In our pole-mounted SF6 switch, each pole's contact carries a nozzle that blows gas at the arc inside a plastic cylinder. Please design the piece that closes the cylinder's outer end.

Measure from that end face, on the pole's axis. The cylinder is 82 mm inside and 88 mm outside. At assembly a live rod is pushed in from outside: 24 mm thick up to the face, 16 mm beyond it. The nozzle has only 1 mm of room round the 16 mm pin, so a rod off its axis must touch your part first. The nozzle may come right up to the face; it is 69 mm across at the tip and 72 mm across 6 mm behind it. Outside, the next bushing starts at 11 mm.

Gas from the nozzle's 254 mm² throat must escape freely. With the contacts open, the voltage of a 12 kV line stands along the cylinder. Expect arc by-products and -40 to 50 °C. We need 2,400 a year.

The piece sits round a live rod on an insulating cylinder, so it has to insulate as well. Epoxy filled with alumina does that, and pressure gelation forms bore, vents and lip in one moulding. The usual silica filler won't do: hydrogen fluoride, one of the arc's by-products, eats it, and the surface would then leak current along the open contacts.

The 25 mm bore leaves 0.5 mm round the 24 mm rod, half of what the nozzle has round its pin, so the cap is touched first. It opens to 29 mm at the outer face to lead the rod in.

That gap passes only 38 mm² of gas. Six 14 mm vents on a 54 mm circle add 6 x 154 = 924 mm², over three times the throat.

A 6 mm lip, 81.8 mm across, is glued into the cylinder and centres the cap, while the 92 mm rim rests on the cylinder's end. Inside, the lip tapers from 75 to 73 mm so that it leaves the mould, and it still clears the 72 mm nozzle. The plate is 8 mm thick, which stays within the 11 mm available.

CAD program (FreeCAD, mm):

```python
"""End cap. Its lip is bonded into the cylinder, and leaves the middle free for the nozzle's overrun."""

import math

import FreeCAD as App
import Part
from FreeCAD import Vector

CYLINDER_D, CYLINDER_BORE = 88, 82
CAP_T, CAP_BORE, CAP_LIP_L, CAP_LIP_BORE, CAP_VENT_D, CAP_VENT_CIRCLE = 8, 25, 6, 75, 14, 54  # the cap's bore is closer to the fixed contact than the throat is


def profile(corners):
    """The half section (radius, z) of a round piece."""
    points = [Vector(r, 0, z) for r, z in corners]
    return Part.Face(Part.makePolygon(points + points[:1]))


def circles(shape, places):
    """The shape's round edges at places (radius, z)."""
    return [
        e for e in shape.Edges
        if isinstance(e.Curve, Part.Circle)
        and any(abs(e.Curve.Radius - r) < 1e-4 and abs(e.Curve.Center.z - z) < 1e-4 for r, z in places)
    ]


bore, lip, rim = CAP_BORE / 2, CYLINDER_BORE / 2 - 0.1, CYLINDER_D / 2 + 2
cap = profile([
    (bore, 0),
    (CAP_LIP_BORE / 2 - 1, 0),
    (CAP_LIP_BORE / 2, -CAP_LIP_L),
    (lip, -CAP_LIP_L),
    (lip, 0),
    (rim, 0),
    (rim, CAP_T),
    (bore + 2, CAP_T),
    (bore, CAP_T - 3),
]).revolve(Vector(0, 0, 0), Vector(0, 0, 1), 360)
cap = cap.makeFillet(1, circles(cap, [(CAP_LIP_BORE / 2 - 1, 0), (lip, -CAP_LIP_L)]))
cap = cap.makeFillet(3, circles(cap, [(rim, CAP_T)]))

vents = []
for i in range(6):
    angle = math.radians(60 * i)
    centre = Vector(CAP_VENT_CIRCLE / 2 * math.cos(angle), CAP_VENT_CIRCLE / 2 * math.sin(angle), -1)
    vents.append(Part.makeCylinder(CAP_VENT_D / 2, CAP_T + 2, centre))
cap = cap.cut(vents)

result = cap
Part.show(result)
```
